This member joins the folding hinge of a drone's arm to the motor pod. Distances run outward from the aircraft's centre: the hinge's clamping sleeve has a 40.1 mm bore from 322 to 364 mm, and the pod's split clamp a 40 mm bore from 503 to 550 mm. An M3 locating screw enters from the top at 352 mm and another at 528 mm. The rotor, at 600 mm, lifts with up to 140 N. Two power leads and a signal lead lie inside, coiled to about 30 mm across. It works outdoors, and 1,200 are needed a year.

Both clamps want a round 40 mm member, and the leads want it hollow, so this is a plain tube, sawn to 228 mm to fill both bores to their ends.

A 1.5 mm wall leaves a 37 mm bore, enough for the 30 mm coil. Its section modulus is 1,683 mm³. At the hinge's mouth the lift makes 140 × 0.236 = 33 N m, so about 20 MPa, which phenolic laminate can carry. The laminate also insulates if a lead chafes. It is less stiff than carbon laminate, so the arm's vibration must be tested.

Two 3.1 mm holes take the tips of the locating screws, which keep the tube from turning or pulling out if a clamp loosens. Both go through the top wall only. Lift compresses that side, so the holes don't start a tear, and the underside stays whole.

The part in OpenSCAD (millimetres):

```openscad
// Outer tube. z is the distance from the aircraft's centre, y points up.

$fn = 96;

MOTOR_R = 600;  // from the centre to each rotor
FOLD_R = 314;
TUBE_D = 40;
TUBE_WALL = 1.5;
SLEEVE_L = 50;
SLEEVE_BORE_L = 42;
LOCATOR_X = [-28, 38];
TUBE_END = -50;
POD_LOCATOR_X = -72;
eps = 0.01;

module tube(d, wall, start, end) {
    translate([0, 0, start])
        linear_extrude(end - start)
            difference() {
                circle(d = d);
                circle(d = d - 2 * wall);
            }
}

OUTER_TUBE_START = FOLD_R + SLEEVE_L - SLEEVE_BORE_L;
OUTER_TUBE_END = MOTOR_R + TUBE_END;
OUTER_TUBE_HOLES = [FOLD_R + LOCATOR_X[1], MOTOR_R + POD_LOCATOR_X];
LOCATOR_HOLE = 3.1;

difference() {
    tube(TUBE_D, TUBE_WALL, OUTER_TUBE_START, OUTER_TUBE_END);
    for (z = OUTER_TUBE_HOLES)
        translate([0, TUBE_D / 2 + eps, z])
            rotate([90, 0, 0])
                cylinder(d = LOCATOR_HOLE, h = 4 + eps);
}
```
